One bolt joins the load chain of a 1,500 kg hoist to its bottom hook, so it carries the full 14.7 kN and must not break at four times that. It passes through the two halves of the hook's yoke, which together measure 31 mm between their outer seats and have 10.2 mm holes. In the middle is a slot, 9.2 mm wide, for the last link. The link is of 8 mm wire and 10.4 mm wide inside.

The joint must be undone with ordinary spanners when the chain is changed, and must not work loose outdoors. Yearly quantity: 20,000.

The link decides the diameter: 10 mm is the largest round size that passes its 10.4 mm opening. In double shear that gives 14,715 / (2 x 78.5) = 94 MPa. Bending is worse. If the yoke bears 2 mm inside the slot's faces and the round wire presses at the middle, the stress is 14,715 x 13.2 / 4 / 98 = 495 MPa, more than mild steel stands, so I use hardened 42CrMo4. The fourfold load is still to be tested.

The full 10 mm runs for 28.5 mm, slopes down to 8 mm by 29 mm, and only then comes an M8 thread. So the loaded part has no thread in it, and the step ends 2 mm inside the yoke, so that the nut clamps the yoke and not the step. The end stands out 10.5 mm, enough for a 9.2 mm lock nut. The head is 13 mm across flats, like the nut, so one size of spanner fits both.

It is cold headed, the thread is rolled, and it is zinc plated.

The part in FreeCAD (millimetres):

```python
"""Chain bolt."""

from math import cos, pi, sin

import FreeCAD as App
import Part
from FreeCAD import Vector

CHAIN_BOLT_D = 10
BOLT_SEAT = 15.5


def turned(profile):
    """A solid of revolution about z from (diameter, z) points."""
    points = [Vector(d / 2, 0, z) for d, z in profile]
    face = Part.Face(Part.makePolygon(points + points[:1]))
    return face.revolve(Vector(0, 0, 0), Vector(0, 0, 1), 360)


CHAIN_BOLT_GRIP, CHAIN_BOLT_L, CHAIN_BOLT_HEAD, CHAIN_BOLT_DENT = 2 * BOLT_SEAT - 2, 2 * BOLT_SEAT + 10.5, (13, 5), (8, 0.6)
CHAIN_BOLT = [(0, -CHAIN_BOLT_L), (6.8, -CHAIN_BOLT_L), (8, 0.6 - CHAIN_BOLT_L), (8, -CHAIN_BOLT_GRIP), (CHAIN_BOLT_D, 0.5 - CHAIN_BOLT_GRIP), (CHAIN_BOLT_D, 0)]


def hex_head(flats, height):
    corner, c = flats / cos(pi / 6), flats / 20
    points = [Vector(corner / 2 * cos(i * pi / 3), corner / 2 * sin(i * pi / 3), 0) for i in range(6)]
    prism = Part.Face(Part.makePolygon(points + points[:1])).extrude(Vector(0, 0, height))
    return prism.common(
        turned([(0, 0), (flats - 0.1, 0), (corner + 0.1, c), (corner + 0.1, height - c), (flats - 0.1, height), (0, height)])
    )


bolt = turned([*CHAIN_BOLT, (0, 0)]).fuse(hex_head(*CHAIN_BOLT_HEAD))
dent = Part.makeCylinder(
    CHAIN_BOLT_DENT[0] / 2,
    CHAIN_BOLT_DENT[1] + 1,
    Vector(0, 0, CHAIN_BOLT_HEAD[1] - CHAIN_BOLT_DENT[1]),
)

result = bolt.cut(dent).removeSplitter()
Part.show(result)
```
